Cushion wanted between a 130 g action camera and the small sloping plate it is strapped to on a quadcopter's nose; 1,500 a year. Positions: x from the middle, s up the slope.

- The plate reaches x ±20.25. Between x ±10 it runs from s −2 to 24.6.
- Four screw heads stand on it, 3.8 mm across and 2 mm high, at x ±17.5, s 0 and 21.5.
- Beyond s 26.6, metal stops stand 2 mm above the plate.
- The strap comes up through slots 16 x 4.5 mm, centred at x ±10.2, s 11.
- The camera, up to 42 mm wide, must touch no metal. It presses with 9 N.

The camera would otherwise sit on the screw heads and stops, 2 mm above the plate. I choose 3 mm foam, so it lies 1 mm above them before the strap squeezes the pad; a strapped camera is still to be tested. Adhesive sheet, die-cut, needs no screws of its own.

Beside the heads the pad is 30.6 mm wide, which leaves 0.3 mm to each head. Between them, from s 6.7 to 17.5, it widens to 40 mm and steadies a wide camera against rocking.

Two slots 17.3 mm long let the strap through. They sit at x ±11.8, a little outboard of the plate's, and the two overlap by 2.9 mm, enough for webbing. That keeps a 3.5 mm strip of foam between each slot and the central window, which is 12 x 16 mm.

The part in build123d (millimetres):

```python
"""Camera pad."""

from build123d import *

CAMERA_PAD_T = 3  # 1 above the screw heads and the metal stops, so that the action camera lies on foam alone
CAMERA_SLOT_W = 4.5
CAMERA_PAD = [(15.3, -1.9, 1), (15.3, 6.7, 3.5), (20, 6.7, 0.5), (20, 17.5, 0.5), (15.3, 17.5, 2.5), (15.3, 24.6, 1)]
CAMERA_PAD_WINDOW = [(6, 3.7, 0.8), (6, 19.7, 0.8)]
CAMERA_PAD_SLOT_X, CAMERA_PAD_S, CAMERA_PAD_SLOT_L = 11.8, 11.7, 17.3


def symmetric(half):
    """The whole outline from its right half."""
    return half + [(-x, y, r) for x, y, r in reversed(half) if x]


def nearest(sketch, *points):
    return [sketch.vertices().sort_by_distance((x, y, 0))[0] for x, y in points]


def outline(corners):
    """A face through the corners, each rounded by its radius."""
    with BuildSketch(mode=Mode.PRIVATE) as face:
        Polygon(*[(x, y) for x, y, _ in corners], align=None)
        for x, y, radius in corners:
            if radius:
                fillet(nearest(face, (x, y)), radius)
    return face.sketch


with BuildPart() as pad:
    with BuildSketch():
        add(outline(symmetric(CAMERA_PAD)))
        add(outline(symmetric(CAMERA_PAD_WINDOW)), mode=Mode.SUBTRACT)
        with Locations((CAMERA_PAD_SLOT_X, CAMERA_PAD_S), (-CAMERA_PAD_SLOT_X, CAMERA_PAD_S)):
            SlotOverall(CAMERA_PAD_SLOT_L, CAMERA_SLOT_W, rotation=90, mode=Mode.SUBTRACT)
    extrude(amount=CAMERA_PAD_T)

result = pad.part
```
